- Carries one coil of a linear motor and insulates it from the iron tooth inside it and the yoke above.
- Tooth: 13.5 mm wide, 134.5 to 135 mm long, 29.5 mm from tip to yoke. Teeth stand at 29.83 mm pitch. The bobbin is pushed on from the tip, yoke end first.
- Coil: 50.5 turns of round wire, 1.88 mm over the enamel, in four layers of up to 13 turns. In the end turns the layers cross and don't nest.
- The coil's inner end leaves toward the yoke, at the middle of the tooth's -y end.
- A 0.25 mm film stands between some neighbouring bobbins.
- At least 1 mm of resin must fit between bobbin and tooth tip.
- 200 V drive; winding up to 120 °C; flame-retardant. The whole is later cast in resin.
- 24,000 a year.

Heat, flame rating and 24,000 pieces a year point to moulded PBT with 30% glass, in a flame-retardant V-0 grade; the ordinary grade burns.

The bore is 13.7 x 135.6 mm at mid-height and opens by 0.5° toward both ends, so two cores can draw. The longest stack keeps 0.3 mm at each end. A 0.4 mm chamfer at the yoke end finds the tooth. Barrel walls are at least 1 mm on the long sides, where slot width is scarce, and nearly 1.4 mm at the ends.

Between the flanges there is 26.1 mm: 13 turns take 24.4, and the rest is for the half turn and the climb between layers. The flanges thin to 0.9 mm at their long edges, so that two side slides can leave. They are 29.38 mm wide, which leaves 0.45 mm of the pitch for film and glue, and 154 mm long, to cover four crossed layers. Along the slots the four nested layers come to 29.47 mm across and stand 0.05 mm past each long edge, so between two coils 0.36 mm is left: the 0.25 mm film still fits.

A 2.2 mm slot in the upper flange lets the inner end out. The height of 28.2 mm leaves 1.3 mm for resin.

CAD program (CadQuery, mm):

```python
"""Wide bobbin."""

import math
import cadquery as cq

WIDE, NARROW = UNITS = (0, 1)
MAGNET_W = (135, 30)
GLUE_LINE = 0.1
COIL_W = (159.5, 50)
BOLT_PITCH = (89.5, 52.5)
BOLT_ROWS = 4
TEETH = 12
TOOTH_W = (13.5, 6.8)
LEAD_IN = 0.4
WIRE_D = (1.8, 0.7)
WIRE_PITCH = (1.88, 0.76)  # over the enamel
LAYERS = (4, 6)
TURNS = (13, 23)  # a layer; 50.5 and 136.5 a coil
NESTING = math.cos(math.radians(30))  # along the slots, each layer lies in the grooves of the one before
RIDE = 0.2  # in pitches: the last turn of a layer leans out this far as it climbs to the next
BOBBIN_WALL = (1, 0.9)
BOBBIN_END_WALL = (1.5, 1.2)
BOBBIN_RIM_T = 0.9
BOBBIN_PLAY, BOBBIN_END_PLAY = 0.1, 0.3  # to the tooth of the longest stack
BOBBIN_DRAFT = 0.5
BARREL_R = (1.9, 1.2)
WIRE_PLAY = 0.2  # to the flanges' rims, and in the slot for the inner end
SEPARATOR_T = 0.25  # film between two phases, and toward each end tooth
STACK = MAGNET_W
TOOTH_PITCH = [BOLT_PITCH[u] * BOLT_ROWS / TEETH for u in UNITS]
BARREL_H = [(TURNS[u] + 0.5 + 2 * RIDE) * WIRE_PITCH[u] for u in UNITS]
BOBBIN_W = [TOOTH_PITCH[u] - SEPARATOR_T - 2 * GLUE_LINE for u in UNITS]
BOBBIN_H = [BARREL_H[u] + 2 * BOBBIN_RIM_T + BOBBIN_W[u] * math.tan(math.radians(BOBBIN_DRAFT)) for u in UNITS]
BARREL_W = [TOOTH_W[u] + 2 * (BOBBIN_PLAY + BOBBIN_WALL[u]) + BOBBIN_H[u] * math.tan(math.radians(BOBBIN_DRAFT)) for u in UNITS]
BARREL_L = [STACK[u] + 2 * (BOBBIN_END_PLAY + BOBBIN_END_WALL[u]) for u in UNITS]


def layer_line(u, layer):
    """Half width, half length and corner radius of that layer's wire. The layers cross each other in the end turns."""
    nested, crossed = (0.5 + layer * NESTING) * WIRE_PITCH[u], (0.5 + layer) * WIRE_PITCH[u]
    return BARREL_W[u] / 2 + nested, BARREL_L[u] / 2 + crossed, BARREL_R[u] + nested


def flange_outline(u):
    _, y, r = layer_line(u, LAYERS[u] - 1)
    rim = WIRE_D[u] / 2 + WIRE_PLAY
    return cq.Sketch().rect(BOBBIN_W[u], 2 * (y + rim)).vertices().fillet(r + rim).reset()


def barrel(u):
    return cq.Workplane().box(BARREL_W[u], BARREL_L[u], BOBBIN_H[u]).edges("|Z").fillet(BARREL_R[u])


def spool(u):
    """The bobbin's outside. Its flanges thin toward their long edges, for the mould's two slides."""
    half, rim = BOBBIN_W[u] / 2, BOBBIN_H[u] / 2 - BOBBIN_RIM_T
    groove = (
        cq.Workplane("XZ")
        .polyline([(0, BARREL_H[u] / 2), (-half, rim), (-half, -rim), (0, -BARREL_H[u] / 2), (half, -rim), (half, rim)])
        .close()
        .extrude(COIL_W[u], both=True)
    )
    return (
        cq.Workplane()
        .placeSketch(flange_outline(u))
        .extrude(BOBBIN_H[u] / 2, both=True)
        .cut(groove)
        .union(barrel(u))
    )


def tooth_hole(u):
    """The upper half of the hole for the tooth, which widens from the middle to the rim."""
    w, l = TOOTH_W[u] + 2 * BOBBIN_PLAY, STACK[u] + 2 * BOBBIN_END_PLAY
    draft = BOBBIN_H[u] * math.tan(math.radians(BOBBIN_DRAFT))
    return (
        cq.Workplane()
        .rect(w, l)
        .workplane(offset=BOBBIN_H[u] / 2)
        .rect(w + draft, l + draft)
        .loft(ruled=True)
    )


u = WIDE

hole = tooth_hole(u)
former = spool(u).cut(hole).cut(hole.mirror("XY"))
former = former.newObject(former.faces(">Z").val().innerWires()[0].Edges()).chamfer(LEAD_IN)

# the slot for the coil's inner end
slot = (
    cq.Workplane()
    .center(0, -(BARREL_L[u] + COIL_W[u]) / 2)
    .rect(WIRE_D[u] + 2 * WIRE_PLAY, COIL_W[u])
    .extrude(BOBBIN_H[u] / 2)
)

result = former.cut(slot)
```
